A submersible brings up rocks and tools in an open basket at its bow. This is the wall that closes the basket at front and back.

Datum: the top of the basket's floor, middle of its width.
- The side walls stand 990.5 mm apart and are 320 mm high. The piece fits between them and is welded to them and to the floor.
- On the back one, two upright braces 9.5 mm thick are welded on, from 420.5 to 430 mm either side of the middle and from 125 to 185 mm up.
- No round stone larger than 40 mm may fall through. Water and silt must run out freely.
- Load: 900 N of samples slide against the back wall when the floor slopes 25 degrees, doubled by a 2 g lift: 760 N.
- Knocks, salt water.
- Four a year.

One flat sheet with square openings holds the samples and lets the water go. Woven mesh would need a frame to weld to; here the frame is part of the sheet.

The openings are 34 mm, under the 40 mm limit, at 56 mm pitch, in 17 columns and 5 rows. That leaves bars 22 mm wide and a solid edge of about 30 mm all round for the welds. The pitch also puts an upright bar from 409 to 431 mm off the middle, so both braces land on metal and not on a hole.

The sheet is 4.76 mm thick 6061-T6. If the floor weld alone held it, 760 N at half height would bend the bars of the lowest row at about 63 MPa, which aluminium softened by welding still bears. The side walls help. Laser cutting makes all 85 openings in one run.

The part in build123d (millimetres):

```python
"""Basket end, drawn lying flat: x runs across the basket and y up. The origin is the middle of the sheet, so the top of the basket's floor is at y = -160."""

from build123d import *

T5 = 4.76
UP = (0, 0, 1)
BASKET_WIDTH = 1000
BASKET_HEIGHT = 320
MESH = 34
MESH_PITCH = 56
length = BASKET_WIDTH - 2 * T5
width = BASKET_HEIGHT
margin = 25

columns, rows = (int((v - 2 * margin + MESH_PITCH - MESH) // MESH_PITCH) for v in (length, width))
openings = [place * Wire.make_rect(MESH, MESH) for place in GridLocations(MESH_PITCH, MESH_PITCH, columns, rows)]
with BuildPart() as piece:
    extrude(Face(Wire.make_rect(length, width), openings), amount=T5, dir=UP)

result = piece.part
```
